This part keeps a wheel bearing in its seat in the side of an aluminium welding carriage; 1200 are needed a year. The bearing is 26 mm in outside diameter and lies 0.1 mm below the chassis face, a 15 mm spacer turns with the axle through the middle, and the wheel's hub runs 4 mm off that face. The chassis face ends 18 mm below the axle's centre line but is open to both sides, side forces of up to 190 N push the bearing outward, and grinding dust is about.

Only the bearing's outer ring may be touched, because the inner one turns. A 23 mm hole covers 1.5 mm of the outer ring all round and leaves 4 mm round the spacer.

With the hub 4 mm from the chassis, a 3 mm plate leaves 1 mm of running room, so no screw head may stand proud. Two countersunk M3 screws hold it, each taking about 95 N of the side force. They sit level with the axle, 20.5 mm to each side, where the chassis has room. That leaves 6 mm of metal between thread and bearing seat.

The plate is 55 × 35 mm. Its half height of 17.5 mm stays inside the chassis's lower edge. It is a flat shape with no fit on it, so laser-cut mild steel does, with the countersinks added afterwards. Zinc plating keeps off rust.

The model, in CadQuery:

```python
"""Bearing plate."""

import cadquery as cq

BOTH = (-1, 1)
AXLE_BEARING = (10, 15.1, 26, 8)  # 6000: bore, inner ring, outside, width; it bears 450 N at most, a quarter of its static rating
BEARING_PLATE_T, BEARING_PLATE_SCREW = 3, 20.5

CLEARANCE = {3: 3.4, 4: 4.5, 5: 5.5, 6: 6.6, 8: 8.5}


def countersunk(body, points, d):
    """For ISO 10642 heads."""
    return body.pushPoints(points).cskHole(CLEARANCE[d], 2.24 * d, 90)


piece = (
    cq.Workplane("XY")
    .box(2 * BEARING_PLATE_SCREW + 14, 35, BEARING_PLATE_T, centered=(True, True, False))
    .edges("|Z")
    .fillet(14)
    .faces(">Z")
    .workplane(origin=(0, 0, 0))
    .hole(AXLE_BEARING[2] - 3)  # bears on the outer ring only
)
piece = countersunk(piece, [(s * BEARING_PLATE_SCREW, 0) for s in BOTH], 3)

result = piece
```
